Both joints of a robot's thumb turn on the same kind of plain bearing, so we need 2,000 a year.

Take the middle plane of the joint as datum. At one joint the inner part is 11 mm wide and centred on it. At the other, tighter one it reaches only from -2.5 to 5.5 mm, and is 6.8 mm across round the axle. Two steel side plates stand outside it, with 14.0 mm between their inner faces, and are screwed to the ends of a 3.97 mm steel axle. The inner part must keep its place between the plates and never touch them.

The joint swings up to 43 degrees, slowly. It carries about 100 N across the axle. A sideways load on the thumb's tip adds a tilting moment of 1.1 N·m. The bearing must not wander along its hole.

Tilting is the harder load, so the bearing uses all the width there is. At 13.9 mm long it fills the 14.0 mm between the plates, less 0.05 mm at each end. The 1.1 N·m then gives 1,100 / (4 x 13.9² / 6) = 8.5 MPa at the edges, and the 100 N adds 2 MPa. A bearing only as wide as the narrower inner part, 8 mm, would see 26 MPa from the tilt.

It is phosphor bronze, turned from bar with bore, seat and flange in one chucking so that they run true to each other. The bore is 4.03 mm.

The outside is 5.02 mm for a press fit. That leaves 0.9 mm of metal round the hole at the tight joint. A flange 6 mm across and 1.45 mm thick stops the press at the right depth, and the rest of the length stands out at the other end. The inner part then keeps its place without a spacer.

The model, in OpenSCAD:

```openscad
// Thumb sleeve. z = 0 is the joint's middle plane, and +z points to the brief's minus side: the flange's face at z = -5.5 rests on the inner part's face at +5.5 mm.

$fn = 96;

PIN_PLAY = 0.03;
PRESS = 0.02;  // a sleeve's interference; it closes the bore by up to 0.015, and the bore is reamed PIN_PLAY over size
LEAD_IN = 0.3;
AXLE_D = 4;
THUMB_SLEEVE_D = 5;
THUMB_FLANGE_D = 6;
BRACKET_W = 11;
SIDE_Y = 7;
END_PLAY = 0.05;
THUMB_SLEEVE_L = 2 * (SIDE_Y - END_PLAY);

module thumb_sleeve_section(edge = 0.15) {
    r = (THUMB_SLEEVE_D + PRESS) / 2;
    half = THUMB_SLEEVE_L / 2;
    bore = (AXLE_D + PIN_PLAY) / 2;

    polygon([
        [bore, half],
        [r - edge, half],
        [r, half - LEAD_IN],
        [r, -BRACKET_W / 2],
        [THUMB_FLANGE_D / 2, -BRACKET_W / 2],
        [THUMB_FLANGE_D / 2, -half],
        [bore, -half]
    ]);
}

rotate_extrude()
    thumb_sleeve_section();
```
